A coreless servo motor drives its gear train through this pinion, at up to 39,000 rpm and 3.2 mN m. The motor's shaft is 1 mm across and ends 2.1 mm above the motor's face. A flat 0.15 mm deep starts 0.75 mm above that face, and the motor's nose is 0.6 mm high. The finished motor must not take any pressing force.

The mating wheel has 40 teeth of module 0.2, a 25° pressure angle and a profile shift of -0.2. Its axis is 5.0 mm away, and its teeth lie 1.3 to 1.8 mm above the motor's face. The ratio is 4 : 1, with 0.05 mm backlash. Another wheel passes overhead at 2.8 mm. The shop's finest hob is module 0.3, and it needs 10,000 pinions a year.

Ten teeth give the 4 : 1 ratio. Module 0.2 is below the hob's range, and a D-shaped hole is awkward to cut this small, so I mould teeth and hole together in 42CrMo4, then harden and temper it. At 10,000 a year the mould is justified.

The hole is 1.02 mm across. The pinion slides on until it stands on the step of the shaft's flat, 0.15 mm clear of the nose. Retaining compound holds it, and the flat carries the torque, so nothing is pressed.

A length of 1.5 mm covers the wheel's teeth with about half a millimetre to spare at each end and stays 0.55 mm below the wheel overhead. A profile shift of +0.2 thickens the roots and leaves 0.28 mm of steel between root and hole. The tooth force is only 3.2 mN m / 1 mm = 3.2 N.

The part in CadQuery (millimetres):

```python
"""Motor pinion. Bonded on the motor's shaft, where it stands on the step of the flat. That end is z = 0, 0.75 above the motor's face."""

import math
import cadquery as cq

MESH_1 = (0.2, 10, 40, 0.5, 0.05)
SHIFT, PRESSURE_ANGLE = 0.2, 25  # pinions are shifted out and wheels in
PINION_THINNING = 0.005  # the pinion's share of the backlash
BOND_PLAY = 0.02
MOTOR_PINION_L = 1.5
TOOTH_CHAMFER = 0.1
MOTOR_SHAFT_D = 1
MOTOR_FLAT = 0.15


def tip_diameter(module, teeth, shift):
    return module * (teeth + 2 + 2 * shift)


def tooth_gaps(module, teeth, shift, thinning, length, angle=PRESSURE_ANGLE, turn=0):
    """The gaps of an involute gear, with a tooth on +X until it is turned. Each root is one round, tangent to both flanks."""
    alpha, pitch_r = math.radians(angle), module * teeth / 2
    base_r, root_r = pitch_r * math.cos(alpha), pitch_r - module * (1.25 - shift)
    end_r = tip_diameter(module, teeth, shift) / 2 + 0.02
    half_tooth = (module * (math.pi / 2 + 2 * shift * math.tan(alpha)) - thinning) / (2 * pitch_r) + math.tan(alpha) - alpha

    def flank_point(r):
        """x, y and the flank's slope at this radius."""
        roll = math.acos(min(base_r / r, 1))
        half_gap = math.pi / teeth - half_tooth + math.tan(roll) - roll
        return r * math.cos(half_gap), r * math.sin(half_gap), half_gap + roll

    low, foot_r = root_r, end_r
    while foot_r - low > 1e-6:
        r = (low + foot_r) / 2
        x, y, slope = flank_point(r)
        low, foot_r = (r, foot_r) if x - y * (1 - math.sin(slope)) / math.cos(slope) < root_r else (low, r)
    flank = [flank_point(foot_r + (end_r - foot_r) * (k / 6) ** 1.5)[:2] for k in range(7)]
    other_flank = [(x, -y) for x, y in reversed(flank)]
    gap = (
        cq.Workplane("XY")
        .moveTo(*flank[0])
        .spline(flank[1:], includeCurrent=True)
        .threePointArc((end_r, 0), other_flank[0])
        .spline(other_flank[1:], includeCurrent=True)
        .threePointArc((root_r, 0), flank[0])
        .close()
        .extrude(length)
        .val()
    )
    return (
        cq.Workplane("XY")
        .polarArray(0, 180 / teeth + turn, 360, teeth)
        .eachpoint(lambda loc: gap.moved(loc))
    )


def pinion_d(mesh):
    return tip_diameter(mesh[0], mesh[1], SHIFT)


def pinion_gaps(mesh, length):
    """One gap faces -X."""
    module, teeth = mesh[:2]
    return tooth_gaps(module, teeth, SHIFT, PINION_THINNING, length, turn=0 if teeth % 2 else 180 / teeth)


def d_hole(d, flat, length):
    """A round with a flat at this distance along +X."""
    half_flat = math.sqrt((d / 2) ** 2 - flat**2)
    return (
        cq.Workplane("XY")
        .moveTo(flat, -half_flat)
        .lineTo(flat, half_flat)
        .threePointArc((-d / 2, 0), (flat, -half_flat))
        .close()
        .extrude(length)
    )


bore = MOTOR_SHAFT_D + BOND_PLAY
pinion = (
    cq.Workplane("XY")
    .circle(pinion_d(MESH_1) / 2)
    .extrude(MOTOR_PINION_L)
    .faces(">Z")
    .edges()
    .chamfer(TOOTH_CHAMFER)
    .cut(pinion_gaps(MESH_1, MOTOR_PINION_L))
    .cut(d_hole(bore, bore / 2 - MOTOR_FLAT, MOTOR_PINION_L))
)

result = pinion
```
